The rear opening of a sealed IP65 motor needs a removable cover, 12,000 a year, that gives access to the resolver. Taking the cover's own gasket face as datum, the housing's end lies 1.6 mm ahead of it, with a 102.6 mm bore, a round outline of 109.4 mm and four ribs of about 8.4 mm width carrying M4 threads at ±33.3 and ±45 mm. Between them goes a 2 mm rubber gasket with 6.4 mm holes at the screws, which must close to 1.6 mm and stay there; the shaft's tail turns 3.6 mm ahead of the datum, and cover and screw heads may stand out 5.4 mm behind the datum at most, to keep the motor within its 307 mm.

The gasket has to stop at 1.6 mm however hard the screws are pulled. I therefore cast a 6.4 mm boss, 1.6 mm high, round each screw hole. It passes through the gasket and meets the housing metal to metal.

Die cast A380 gives these bosses to size, so nothing is machined. The holes are cored at 4.3 mm.

A lip 3.6 mm long reaches 2 mm into the bore with about 0.5 mm of play all round, which centres the cover while the screws are started. The rim is 2.4 mm thick and follows the housing's outline. A shallow crown adds 2.5 mm and is hollow behind a 2.5 mm wall, so the shaft's tail has 6 mm of air. Flats of 8.4 mm cut into the crown's edge seat the low 7 mm screw heads, which end only 0.3 mm beyond the crown, 5.2 mm behind the datum.

The part in FreeCAD (millimetres):

```python
"""End cover. z = 0 is the face on the gasket."""

import math
import FreeCAD as App
import Part
from FreeCAD import Vector

LEAD = 0.5  # lead-in chamfers
CAST_R = 1  # inside corners of castings
GASKET_GAP = 1.6
STOP_BORE, STOP_DRAFT = 4.3, 2  # cast stops carry each M4 screw's load past its gasket, metal on metal
FOOT_T, REAR_LEN, REAR_D, REAR_DRAFT = 6.5, 85, 111, 0.6
EAR_X = 33.3
EAR_Y = 45
EAR_R = 5
BACK_ROOM_D = 102.6
COVER_T, CROWN_H, CROWN_D, COVER_WALL, LIP_H, LIP_PLAY = 2.4, 2.5, 105.5, 2.5, 3.6, 0.5
COVER_STOP_D = 6.4
GATE_FLAT = 0.4  # depth of the flat for the die's gate, in the rim's edge at -y, which is down in the motor
END_SHRINK = (REAR_LEN - FOOT_T) * math.tan(math.radians(REAR_DRAFT))  # of the outline, from foot to cover
ORIGIN, UP, DOWN = Vector(0, 0, 0), Vector(0, 0, 1), Vector(0, 0, -1)


def slope(degrees):
    return math.tan(math.radians(degrees))


def four(x, y):
    return [(x, y), (-x, y), (-x, -y), (x, -y)]


def toward(start, target, distance):
    """The point this far from start on the way to target."""
    return start + (target - start).normalize() * distance


def half_section(points):
    """(radius, z) outline of a round body; a point's third number rounds that corner."""
    corners = [Vector(p[0], 0, p[1]) for p in points]
    edges, ends = [], []
    for i, p in enumerate(points):
        corner = corners[i]
        if len(p) == 2:
            ends.append((corner, corner))
            continue
        radius = p[2]
        before = (corners[i - 1] - corner).normalize()
        after = (corners[(i + 1) % len(corners)] - corner).normalize()
        half = before.getAngle(after) / 2
        first = corner + before * (radius / math.tan(half))
        last = corner + after * (radius / math.tan(half))
        middle = corner + (before + after).normalize() * (radius / math.sin(half) - radius)
        ends.append((first, last, middle))
    for i, end in enumerate(ends):
        if len(end) == 3:
            edges.append(Part.Arc(end[0], end[2], end[1]).toShape())
        edges.append(Part.LineSegment(end[1], ends[(i + 1) % len(ends)][0]).toShape())
    return Part.Face(Part.Wire(edges))


def revolved(points):
    return half_section(points).revolve(ORIGIN, UP, 360)


def cored(d, length):
    """A cast hole from z = 0 down, which widens by its draft and runs 1 mm past both ends."""
    draft = slope(STOP_DRAFT)
    return Part.makeCone(d / 2 - draft, d / 2 + (length + 1) * draft, length + 2, UP, DOWN)


def round_stop(d, high):
    """A cast boss from z = 0 up."""
    return Part.makeCone(d / 2, d / 2 - high * slope(STOP_DRAFT), high)


EARS = four(EAR_X, EAR_Y)
EAR_ANGLES = [math.degrees(math.atan2(y, x)) for x, y in EARS]


def round_outline(inset):
    """The rear housing's barrel with its four screw ribs, this much smaller than at its foot, the flange at the housing's front end."""
    barrel, ear = REAR_D / 2 - inset, EAR_R - inset
    side_x, top_y = EAR_X + ear, EAR_Y + ear
    upper_ear, lower_ear = Vector(EAR_X, EAR_Y, 0), Vector(EAR_X, -EAR_Y, 0)

    # centres of the inside corners' rounds
    reach = REAR_D / 2 + CAST_R
    x = EAR_X + EAR_R + CAST_R
    y = math.sqrt(reach**2 - x**2)
    upper_side, lower_side = Vector(x, y, 0), Vector(x, -y, 0)
    y = EAR_Y + EAR_R + CAST_R
    upper = Vector(math.sqrt(reach**2 - y**2), y, 0)
    ear_distance = lower_ear.Length
    along = (reach**2 - (EAR_R + CAST_R)**2 + ear_distance**2) / (2 * ear_distance)
    across = math.sqrt(reach**2 - along**2)
    out = toward(ORIGIN, lower_ear, 1)
    lower = out * along + Vector(out.y, -out.x, 0) * across

    # the right half from the bottom up, and the centre of each arc between its points
    points = [
        toward(ORIGIN, lower, barrel),
        toward(lower_ear, lower, ear),
        Vector(side_x, -EAR_Y, 0),
        Vector(side_x, lower_side.y, 0),
        toward(ORIGIN, lower_side, barrel),
        toward(ORIGIN, upper_side, barrel),
        Vector(side_x, upper_side.y, 0),
        Vector(side_x, EAR_Y, 0),
        Vector(EAR_X, top_y, 0),
        Vector(upper.x, top_y, 0),  # the upper ribs run flat into the barrel
        toward(ORIGIN, upper, barrel),
    ]
    centres = [lower, lower_ear, None, lower_side, ORIGIN, upper_side, None, upper_ear, None, upper]
    left_centres = [None if c is None else Vector(-c.x, c.y, 0) for c in reversed(centres)]
    points += [Vector(-p.x, p.y, 0) for p in reversed(points)]
    centres += [ORIGIN] + left_centres + [ORIGIN]

    edges = []
    for start, end, centre in zip(points, points[1:] + points[:1], centres):
        if centre is None:
            edges.append(Part.LineSegment(start, end).toShape())
        else:
            halfway = toward(centre, (start + end) * 0.5, (start - centre).Length)
            edges.append(Part.Arc(start, halfway, end).toShape())
    return Part.Wire(edges)


lip, top = BACK_ROOM_D / 2 - LIP_PLAY, -COVER_T - CROWN_H

# the rim, whose walls lean in by the draft angle
rim_draft = slope(2)
rim = Part.makeLoft([
    round_outline(END_SHRINK),
    round_outline(END_SHRINK + COVER_T * rim_draft).translated(Vector(0, 0, -COVER_T)),
], True, True)
flat_y = END_SHRINK + GATE_FLAT - REAR_D / 2
gate = Part.Face(Part.makePolygon([
    Vector(-REAR_D / 2, flat_y - rim_draft, 1),
    Vector(-REAR_D / 2, flat_y + (COVER_T + 1) * rim_draft, -COVER_T - 1),
    Vector(-REAR_D / 2, flat_y - 5, -COVER_T - 1),
    Vector(-REAR_D / 2, flat_y - 5, 1),
    Vector(-REAR_D / 2, flat_y - rim_draft, 1),
])).extrude(Vector(REAR_D, 0, 0))
rim = rim.cut(gate)

# the crown's seam lies in a screw recess, and the recesses' seams lie outside the crown
crown = revolved([(0, LIP_H), (lip - 0.6, LIP_H), (lip - 0.1, LIP_H - LEAD), (lip, 0, LIP_PLAY), (lip + 1.5, 0),
                  (CROWN_D / 2 + 1, -COVER_T), (CROWN_D / 2, top, 1.5), (0, top)])
crown = crown.rotated(ORIGIN, UP, EAR_ANGLES[0])
lean = 0.3 / CROWN_H
recess = Part.makeCone(EAR_R - 0.5 + lean, EAR_R - 0.8 - lean, CROWN_H + 2,
                       Vector(math.hypot(EAR_X, EAR_Y), 0, top - 1))  # the rim fills its upper end
crown = crown.cut([recess.rotated(ORIGIN, UP, angle) for angle in EAR_ANGLES])

room = revolved([(0, LIP_H), (lip - 2, LIP_H), (lip - 2.5, top + COVER_WALL, 1.5), (0, top + COVER_WALL)])
cover = rim.fuse(crown).removeSplitter().cut(room)

stops = [round_stop(COVER_STOP_D, GASKET_GAP).translated(Vector(x, y, 0)) for x, y in EARS]
cover = cover.multiFuse(stops).removeSplitter()

hole = cored(STOP_BORE, GASKET_GAP + COVER_T)
cover = cover.cut([hole.translated(Vector(x, y, GASKET_GAP)) for x, y in EARS])

result = cover.removeSplitter()
Part.show(result)
```
